Each corner of an aircraft weighing platform stands on a levelling screw that ends in a ball. Design the pad between ball and floor.

- Ball: 16 mm radius, its centre 38 mm above the floor. The pad must tilt 3 degrees every way.
- Load: 98 kN down in normal use; 196 kN if a whole wheel ever stands right over it.
- Floor: hangar concrete; keep the pressure below 12 MPa in normal use. A 4 mm rubber sheet lies between pad and floor.
- A loose ring, 60 mm outside, keeps the ball in. It is held by three M4 screws on a 45 mm circle, on a face 41 mm above the floor.
- Another pad of 45 mm radius stands 78 mm across and 77 mm along from this axis. They must not touch.
- Rain and grit get into the joint.
- Quantity: 120 a year.

The floor sets the diameter. At 120 mm, with a 118 mm rubber sole, 98 kN presses 9 MPa. The neighbouring pad is 109.6 mm away between centres, which leaves 4.6 mm between the two rims.

The seat has a radius of 16.05 mm, so the ball turns freely. Around a 12 mm drain hole it offers about 690 mm² of projected area, or 142 MPa. That suits 42CrMo4 bar, bought quenched and tempered. The drain goes on through a 12 mm hole in the sole, and lets water and grit out whenever the foot is lifted off the floor.

The floor's pressure bends the rim upward. The section therefore grows from 10 mm at the edge to 26 mm at the 60 mm hub, where the stress is about 60 MPa. At 196 kN these stresses double, and the steel still holds. The hub is 37 mm high, to carry the ring, and has three tapped M4 holes. Everything else is round, so the pad is turned from a sawn slug in two chuckings.

The part in CadQuery (millimetres):

```python
"""Foot pad. Its underside is at z = 0, on the rubber, 4 mm above the floor."""

import math
import cadquery as cq

PITCH = {3: 0.5, 4: 0.7, 5: 0.8, 6: 1, 8: 1.25, 10: 1.5, 12: 1.75, 20: 2.5, 24: 3}  # ISO coarse threads
LEAD_IN = 0.5
BALL_Z = 38
BALL_R = 16
PAD_D, PAD_RIM, PAD_HUB_D, PAD_SHOULDER, PAD_HEIGHT, PAD_EDGE, PAD_DRAIN, PAD_PLAY = 120, 10, 60, 26, 37, 1, 12, 0.05
SOLE = 4  # rubber of 70 Shore A, 4 kN a mm in shear: the feet spread 0.7 each under 20 t without skidding
PAD_BALL_Z = BALL_Z - SOLE
KEEPER_PCD = 45
KEEPER_HOLES = [(KEEPER_PCD / 2 * math.cos(a), KEEPER_PCD / 2 * math.sin(a)) for a in map(math.radians, (0, 120, 240))]
KEEPER_TAP = 10


def core_depth(d, depth):
    """A blind thread is drilled three pitches deeper."""
    return depth + 3 * PITCH[d]


def tapped(points, d, depth):
    """A blind thread going down from each current point, with its core hole."""
    return points.cboreHole(d - PITCH[d], d, depth, core_depth(d, depth))


def section(*points):
    """Half section of a turned piece, as (radius, z)."""
    return cq.Workplane("XZ").polyline(points).close()


r, hub, seat = PAD_D / 2, PAD_HUB_D / 2, BALL_R + PAD_PLAY
pad = section(
    (0, 0), (r - PAD_EDGE, 0), (r, PAD_EDGE), (r, PAD_RIM), (hub, PAD_SHOULDER), (hub, PAD_HEIGHT), (0, PAD_HEIGHT)
).revolve(360, (0, 0, 0), (0, 1, 0))

# ball seat
ball_seat = (
    cq.Workplane("XZ")
    .moveTo(0, PAD_BALL_Z - seat)
    .threePointArc((seat * math.sqrt(0.5), PAD_BALL_Z - seat * math.sqrt(0.5)), (seat, PAD_BALL_Z))
    .lineTo(seat, PAD_HEIGHT - LEAD_IN)
    .lineTo(seat + LEAD_IN, PAD_HEIGHT)
    .lineTo(0, PAD_HEIGHT)
    .close()
    .revolve(360, (0, 0, 0), (0, 1, 0))
)
pad = pad.cut(ball_seat)

top = cq.Workplane("XY", origin=(0, 0, PAD_HEIGHT))
pad = pad.copyWorkplane(top).pushPoints([(0, 0)]).hole(PAD_DRAIN)
pad = tapped(pad.copyWorkplane(top).pushPoints(KEEPER_HOLES), 4, KEEPER_TAP)

result = pad
```
